Between a drone's rotor shaft and its propeller we need a small coupling. Datum: the top face of the upper bearing's flange is z = 0, on the shaft's axis.

The steel shaft ends in a knurled peg of 1.2 mm diameter, which stands up to z 2.8. The coupling sits just above the flange; total end float of the shaft is 0.05 mm, set at assembly. It turns in a well 7 mm wide.

The propeller's hub must rest at z 3.2. It has a hole 3.7 mm round with two flats 2.9 mm apart, closed at z 6.8 except for the screw's own hole. One 1.4 × 4 mm tapping screw comes down from z 7.8 through the hub, and the customer will undo it to change propellers.

Full throttle gives at most 5.3 mN m, and 0.51 N of lift at 8,900 rpm. Four go into each aircraft, 800,000 a year.

Torque passes through the peg and the flats, and lift through the screw and the peg, so the coupling needs grip at both ends. Acetal takes a pressed peg and a tapping screw without cracking easily, and slides on the bronze flange if it touches. It is moulded.

The lower part is a round collar of 4.6 mm, which leaves 1.2 mm of room in the well. Its upper shoulder is the hub's seat. Above it stands a 3.6 mm stub with flats 2.8 mm apart, 0.1 mm smaller than the hub's hole. At 5.3 mN m the flats' edges carry about 5.3 / 2.26 = 2.3 N.

One straight 1.12 mm bore serves both ends. The knurled peg is pressed in from below with 0.08 mm of interference, and from above the same bore is the screw's pilot hole. The screw's tip stays about 1 mm clear of the peg. The stub's top edge is chamfered to guide the hub on.

The part in build123d (millimetres):

```python
"""Propeller carrier. The flange's top face is at z = 1 here, so all heights are 1 mm more than in the brief."""

import math
from build123d import *

DRAFT = 0.75
SMALL_SCREW = 1.4
PILOT = 0.8  # pilot hole over screw diameter
RECESS_Z = 0.6
FLANGE_T = 0.4
END_FLOAT = 0.05
CARRIER_Z = RECESS_Z + FLANGE_T + END_FLOAT / 2
CARRIER_D, DRIVE_D, DRIVE_FLATS = 4.6, 3.6, 2.8
HUB_SEAT, HUB_SPLIT, HUB_TOP = 4.2, 7.8, 10


def outline(corners, inset=0.0, z=0.0):
    """A closed outline of lines and arcs round corners (x, y, radius), anticlockwise, moved in by inset."""
    points = [Vector(x, y, z) for x, y, _ in corners]
    edges, ends = [], []
    for i, here in enumerate(points):
        a, b = (here - points[i - 1]).normalized(), (points[(i + 1) % len(points)] - here).normalized()
        turn = math.atan2(a.cross(b).Z, a.dot(b))
        inward = Vector(-a.Y - b.Y, a.X + b.X).normalized()
        here += inward * (inset / math.cos(turn / 2))
        r = corners[i][2] and max(corners[i][2] - math.copysign(1, turn) * inset, 0.15)
        run = r * math.tan(abs(turn) / 2)
        ends.append((here - a * run, here + inward * math.copysign(r / math.cos(turn / 2) - r, turn), here + b * run))
    for i, (start, middle, end) in enumerate(ends):
        if corners[i][2]:
            edges.append(Edge.make_three_point_arc(start, middle, end))
        edges.append(Edge.make_line(end, ends[(i + 1) % len(ends)][0]))
    return Wire(edges)


def rectangle(x0, x1, y0, y1, r=0):
    (x0, x1), (y0, y1) = sorted((x0, x1)), sorted((y0, y1))
    return [(x0, y0, r), (x1, y0, r), (x1, y1, r), (x0, y1, r)]


def lean(height, draft=DRAFT):
    return abs(height) * math.tan(math.radians(draft))


def block(corners, base, end, draft=0.0, inset=0.0):
    """The outline at height base, drawn to height end and narrowing by draft."""
    if not draft:
        return Solid.extrude(Face(outline(corners, inset, base)), (0, 0, end - base))
    return Solid.make_loft([outline(corners, inset, base), outline(corners, inset + lean(end - base, draft), end)], ruled=True)


def box(x0, x1, y0, y1, base, end, draft=0.0, r=0):
    return block(rectangle(x0, x1, y0, y1, r), base, end, draft)


def post(at, d, tip, root, draft=DRAFT):
    """A round boss or core pin of diameter d at its tip, growing toward its root."""
    plane = Plane((*at, tip), z_dir=(0, 0, root - tip))
    if not draft:
        return Solid.make_cylinder(d / 2, abs(root - tip), plane)
    return Solid.make_cone(d / 2, d / 2 + lean(root - tip, draft), abs(root - tip), plane)


def pin(at, d, z0, z1):
    return post(at, d, z0, z1, 0)


def drive_flats(z0, z1, grow=0.0):
    return pin((0, 0), DRIVE_D + grow, z0, z1) & box(-(DRIVE_FLATS + grow) / 2, (DRIVE_FLATS + grow) / 2, -3, 3, z0, z1)


with BuildPart() as carrier:
    add(post((0, 0), CARRIER_D, CARRIER_Z, HUB_SEAT))
    add(drive_flats(HUB_SEAT, HUB_SPLIT - 0.05))
    chamfer(carrier.faces().sort_by(Axis.Z)[-1].edges(), 0.3)
    add(pin((0, 0), SMALL_SCREW * PILOT, 0, HUB_TOP), mode=Mode.SUBTRACT)

result = carrier.part
```
